- Job: a throwaway vessel for 1.5 mL of liquid, with a lid that stays attached and works with one thumb (50 N at most to shut, 30 N to open).
- Datum: lowest point of the tip, on the upright axis.
- It hangs in a hole 11.0 to 11.6 mm wide, whose top face is 38.0 mm above the datum. A flange 13 mm across and 1.2 mm thick rests there. The hole tapers below 18 mm.
- The next hole is 13.5 mm away, side by side.
- Spun full at 45°, it puts 500 N along its axis on to that face. Liquid pressure 18 mm up is 3.3 MPa. The hole supports its side.
- Shut, it is heated to 95 °C; open, steamed at 121 °C; stored at −90 °C; wiped with ethanol and bleach.
- A 1.2 mm needle must pass through the shut lid.
- 20,000,000 a year.

Vessel, hinge and lid can be one piece if the material folds and stands steam, so I injection-mould it in medical polypropylene. At 20 million a year that also removes all assembly.

The wall is 0.75 mm at the top of the barrel and 0.9 mm at the knee, where hoop stress is 3.3 × 4.25 / 0.9 = 16 MPa. The 500 N on 23 mm² of barrel gives at most 22 MPa, against a yield near 30, so it needs a spin test.

The lid is moulded flat, 21 mm from the tube's axis, so its plug draws the same way as the bore. Two stiff arms meet at a web 0.3 mm thick and 2 mm long, halfway between. The web sits 0.64 mm below the rim, so its curl swings the lid about rim level and the plug lands centred.

A 9.35 mm bead snaps past a 9.1 mm neck and stays squeezed in a groove, which is the seal. The lid is 13 mm wide, to clear its neighbour, and thins to 0.35 mm for the needle.

The model, in build123d:

```python
"""Tube."""

import math
from build123d import *

LENGTH = 39.2
FLANGE_D, FLANGE_T, FLANGE_R = 13, 1.2, 0.25
COLLAR_D, COLLAR_H, COLLAR_BLEND = 10.8, 3.2, 0.6
BARREL_D, DRAFT, EDGE_DRAFT = 10.6, 0.5, 1
CONE_L, KNEE_BLEND, TIP_R = 18, 15, 2.7
SEAM = 0.04  # step where the gate insert meets the cone
WALL, KNEE_WALL = 0.75, 0.9  # reinforced toward the tip for the spin, as far as 1.55 mL under the plug allows
FLOOR_T, FLOOR_R = 1.3, 1.8
DIMPLE_D, DIMPLE_H = 1.8, 0.25  # the gate's pip lies sunk in the tip
PIP_D, GATE_D, GATE_Z = 0.8, 0.7, 0.1
LEAD_W, LEAD_H, RAMP_W = 0.5, 0.6, 0.15  # a chamfer centres the plug, then a slow ramp squeezes its bead
GROOVE_D, GROOVE_FLANK, GROOVE_LAND = 9.25, 0.2, 0.4  # keeps the bead squeezed, which is the seal
OVERTRAVEL = 0.05  # the shut bead still bears on the groove's flank, which draws the cap down
SPLIT_MARKS, LINE_MARKS = (100, 500, 1000, 1500), (250, 750, 1250)
MARK_W, MARK_H = 0.5, 0.03
LINE_ANGLE, SPLIT_ANGLE = 36, 64  # to each side of the middle
PATCH_L = 14.5  # it runs up into the collar
CAP_W, CAP_BACK, CAP_FRONT = FLANGE_D, 7.4, 9.6
CAP_H, PLATE_T, RIM_T = 1.8, 1.1, 0.7
LIP_R, PAD_R, EDGE_R = 0.7, 0.4, 0.3
PAD_FRONT, SLOT_END, SLOT_W = 8.4, 7.4, 2.5
PAD_END, PAD_GAP = 4, 0.7  # the pad reaches round the plug to stiffen the lip, but stands clear of its wall
PIT_X, PIT_Y, PIT_ANGLE = 6, 3.3, 45
PIT_L, PIT_W, PIT_H = 3, 1.2, 0.6  # an oval pit cores out each half of the pad
HEEL_AT, HEEL_W = 5.8, 2.5
CORNER_R, ROOT_R = 0.3, 0.25
PLUG_D, PLUG_L, PLUG_TAPER, PLUG_R = 9.25, 3.3, 0.1, 0.3
PLUG_BORE = 8.2  # the wall falls from 0.6 at the root to 0.45 behind the bead
BEAD_D, BEAD_AT, BEAD_LAND, BEAD_BACK = 9.35, 2.6, 0.2, 0.3  # 0.25 over the bore, 0.14 over its seat
NOSE_D, NOSE_R = 9.1, 0.1
RECESS_D, RECESS_H, SPOT_MOUTH, SPOT_D = 4.8, 0.25, 2.8, 2
SPOT_T = 0.35  # membrane for a needle
STRAP_W, ARM_T = 3.6, 1.4
WEB_T, WEB_L, WEB_R = 0.3, 2, 1.5
HINGE_X = 10.5
WEB_DROP = WEB_L / math.pi
SLOPE, EDGE_SLOPE = math.tan(math.radians(DRAFT)), math.tan(math.radians(EDGE_DRAFT))
BORE_D = BARREL_D - 2 * WALL
UNDER_Z = LENGTH - FLANGE_T
BARREL_Z = LENGTH - COLLAR_H - COLLAR_BLEND
GROOVE_Z = LENGTH - BEAD_AT - OVERTRAVEL
KNEE_R = BARREL_D / 2 - (BARREL_Z - CONE_L) * SLOPE
TIP_Z = math.sqrt(TIP_R ** 2 - (DIMPLE_D / 2) ** 2) - TIP_R
CAP_X, CAP_Z = -2 * HINGE_X, LENGTH - CAP_H
ARM_X, ARM_Z = CAP_X + CAP_BACK, CAP_Z + EDGE_R * (1 + EDGE_SLOPE)
WEB_Z = LENGTH - WEB_DROP - WEB_T / 2
STRAP_UNDERSIDE = [(ARM_X, ARM_Z), (-HINGE_X - WEB_L / 2, WEB_Z), (-HINGE_X + WEB_L / 2, WEB_Z), (-FLANGE_D / 2, UNDER_Z)]


def tangent(knee_r, low, r):
    """Where a cone from the knee runs into a ball of radius r that stands at the height low."""
    rise = CONE_L - low - r
    a = math.atan2(rise, knee_r) - math.acos(r / math.hypot(knee_r, rise))
    return r * math.cos(a), low + r + r * math.sin(a)


BALL_END = tangent(KNEE_R, TIP_Z, TIP_R)
OUTSIDE = [(BALL_END[0] + SEAM, BALL_END[1] + SEAM), (KNEE_R, CONE_L), (BARREL_D / 2, BARREL_Z)]
INSIDE = [tangent(KNEE_R - KNEE_WALL, FLOOR_T, FLOOR_R), (KNEE_R - KNEE_WALL, CONE_L), (BORE_D / 2, BARREL_Z)]


def radius_at(wall, z):
    (r0, z0), (r1, z1) = wall[:2] if z < CONE_L else wall[1:]
    return r0 + (r1 - r0) * (z - z0) / (z1 - z0)


def level(microlitres, step=0.01):
    """How high that much liquid stands in the tube."""
    z = INSIDE[0][1]
    held = math.pi * (z - FLOOR_T) ** 2 * (FLOOR_R - (z - FLOOR_T) / 3)
    while held < microlitres:
        held += math.pi * radius_at(INSIDE, z) ** 2 * step
        z += step
    return z


def relief(z, width, start, end):
    """A low band round the wall, between two angles from the front; its flanks slope, to slip from the mould."""
    low, high = z - width / 2, z + width / 2
    with BuildPart() as band:
        with BuildSketch(Plane.XZ.rotated((0, 0, start - 90))):
            Polygon((radius_at(OUTSIDE, low) - 2 * MARK_H, low - 2 * MARK_H), (radius_at(OUTSIDE, low) + MARK_H, low + MARK_H),
                    (radius_at(OUTSIDE, high) + MARK_H, high - MARK_H), (radius_at(OUTSIDE, high) - 2 * MARK_H, high + 2 * MARK_H), align=None)
        revolve(axis=Axis.Z, revolution_arc=end - start)
    return band.part


def make_body():
    with BuildPart() as body:
        with BuildSketch(Plane.XZ) as section:
            with BuildLine():
                # Gate pip in its dimple, tip, outside, flange, mouth, groove and inside
                Polyline((0, FLOOR_T), (0, GATE_Z), (GATE_D / 2, GATE_Z), (PIP_D / 2, DIMPLE_H),
                         (DIMPLE_D / 2 - DIMPLE_H, DIMPLE_H), (DIMPLE_D / 2, 0))
                RadiusArc((DIMPLE_D / 2, 0), BALL_END, -TIP_R)
                Polyline(BALL_END, *OUTSIDE, (COLLAR_D / 2 - (COLLAR_H - FLANGE_T) * SLOPE, LENGTH - COLLAR_H), (COLLAR_D / 2, UNDER_Z),
                         (FLANGE_D / 2, UNDER_Z), (FLANGE_D / 2 - FLANGE_T * EDGE_SLOPE, LENGTH),
                         (BORE_D / 2 + LEAD_W, LENGTH), (BORE_D / 2 + RAMP_W, LENGTH - LEAD_H),
                         (BORE_D / 2, GROOVE_Z + GROOVE_FLANK), (GROOVE_D / 2, GROOVE_Z),
                         (GROOVE_D / 2 - GROOVE_LAND * SLOPE, GROOVE_Z - GROOVE_LAND), *reversed(INSIDE))
                RadiusArc(INSIDE[0], (0, FLOOR_T), FLOOR_R)
            make_face()
            fillet(section.vertices().filter_by(lambda v: abs(v.Y - CONE_L) < 0.01), KNEE_BLEND)
            fillet(section.vertices().filter_by(lambda v: abs(v.Y - UNDER_Z) < 0.01).sort_by(Axis.X)[0], FLANGE_R)
        revolve(axis=Axis.Z)
        # Graduations and writing patch
        for volume in LINE_MARKS:
            add(relief(level(volume), MARK_W, -LINE_ANGLE, LINE_ANGLE))
        for volume in SPLIT_MARKS:
            for start, end in ((-SPLIT_ANGLE, -LINE_ANGLE), (LINE_ANGLE, SPLIT_ANGLE)):
                add(relief(level(volume), MARK_W, start, end))
        add(relief(LENGTH - COLLAR_H - PATCH_L / 2, PATCH_L, 180 - LINE_ANGLE, 180 + LINE_ANGLE))
    return body.part


def oval(inset):
    """The cap's outline: a short half ellipse toward the hinge, a long one toward the lip."""
    with BuildSketch() as outline:
        for reach, side in ((CAP_BACK, Keep.TOP), (CAP_FRONT, Keep.BOTTOM)):
            add(split(Ellipse(reach - inset, CAP_W / 2 - inset, mode=Mode.PRIVATE), Plane.YZ, side, mode=Mode.PRIVATE))
    return outline.sketch


def make_cap():
    """Plug up, with the face that lands on the flange at z = 0 and the hinge toward +x."""
    floor = PLATE_T - CAP_H
    outline, landing, inner = oval(0), oval(CAP_H * EDGE_SLOPE), oval(RIM_T)
    with BuildPart() as blank:
        loft([outline.moved(Pos(0, 0, -CAP_H)), landing])
        fillet(blank.edges().group_by(Axis.Z)[0], EDGE_R)
    with BuildPart() as plate:
        extrude(outline.moved(Pos(0, 0, -CAP_H)), PLATE_T)
        fillet(plate.edges().group_by(Axis.Z)[-1], LIP_R)
    # Hollow inside the rim, which leaves the slotted thumb pad and the heel standing
    with BuildPart() as hollow:
        with BuildSketch() as plan:
            add(inner)
            with Locations((-PAD_END, 0)):
                Rectangle(CAP_FRONT, CAP_W, align=(Align.MAX, Align.CENTER), mode=Mode.SUBTRACT)
            with Locations((HEEL_AT, 0)):
                Rectangle(CAP_BACK, HEEL_W, align=(Align.MIN, Align.CENTER), mode=Mode.SUBTRACT)
            Circle(PLUG_D / 2 + PAD_GAP)
            Rectangle(SLOT_END, SLOT_W, align=(Align.MAX, Align.CENTER))
            fillet(plan.vertices().filter_by(lambda v: abs(v.X) > 1 and abs(v.Y) > 0.1), CORNER_R)
        extrude(amount=floor, taper=EDGE_DRAFT)
        fillet(hollow.edges().group_by(Axis.Z)[0], ROOT_R)
    with BuildPart() as pits:
        with BuildSketch():
            with Locations((-PIT_X, PIT_Y)):
                SlotOverall(PIT_L, PIT_W, rotation=PIT_ANGLE)
            mirror(about=Plane.XZ)
        extrude(amount=-PIT_H, taper=EDGE_DRAFT)
        fillet(pits.edges().group_by(Axis.Z)[0], PAD_R)
    with BuildPart() as cap:
        # Full height as far as the pad's front; beyond it the rounded plate is the thumb lip
        Cone(PAD_FRONT + CAP_H * EDGE_SLOPE, PAD_FRONT, CAP_H, align=(Align.CENTER, Align.CENTER, Align.MAX))
        fillet(cap.edges().group_by(Axis.Z)[-1], PAD_R)
        add(plate)
        add(blank, mode=Mode.INTERSECT)
        add([hollow, pits], mode=Mode.SUBTRACT)
        # Plug with its bead
        with BuildSketch(Plane.XZ) as plug:
            Polygon((PLUG_BORE / 2 - PLUG_TAPER, floor), (PLUG_D / 2, floor), (PLUG_D / 2 - PLUG_TAPER, BEAD_AT - BEAD_BACK),
                    (BEAD_D / 2, BEAD_AT), (BEAD_D / 2, BEAD_AT + BEAD_LAND), (NOSE_D / 2, PLUG_L), (PLUG_BORE / 2, PLUG_L), align=None)
            fillet(plug.vertices().filter_by_position(Axis.Y, 0, PLUG_L), NOSE_R)
        revolve(axis=Axis.Z)
        fillet(cap.edges().filter_by_position(Axis.Z, floor - 0.01, floor + 0.01).sort_by_distance((0, 0, floor))[:2], PLUG_R)
        # Piercing spot
        with BuildSketch(Plane.XZ):
            Polygon((0, floor), (0, SPOT_T - CAP_H), (SPOT_D / 2, SPOT_T - CAP_H), (SPOT_MOUTH / 2, floor - RECESS_H),
                    (RECESS_D / 2 - RECESS_H, floor - RECESS_H), (RECESS_D / 2, floor), align=None)
        revolve(axis=Axis.Z, mode=Mode.SUBTRACT)
    return cap.part


body, cap = make_body(), make_cap()
with BuildPart() as strap:
    with BuildSketch(Plane.XZ) as side:
        Polygon((ARM_X - RIM_T, ARM_Z), *STRAP_UNDERSIDE, (-COLLAR_D / 2, UNDER_Z), (-COLLAR_D / 2, LENGTH), (-FLANGE_D / 2, LENGTH),
                (-HINGE_X + WEB_L / 2, WEB_Z + WEB_T), (-HINGE_X - WEB_L / 2, WEB_Z + WEB_T),
                (ARM_X - RIM_T, CAP_Z + ARM_T), align=None)
        fillet(side.vertices().filter_by_position(Axis.X, -HINGE_X - WEB_L, -HINGE_X + WEB_L), WEB_R)
    extrude(amount=STRAP_W / 2, both=True)
    draft(strap.faces().filter_by(Plane.XZ), Plane.XY.offset(ARM_Z), EDGE_DRAFT)
with BuildPart() as tube:
    add(body)
    with Locations((CAP_X, 0, LENGTH)):
        add(cap)
    add(strap)

result = tube.part
```
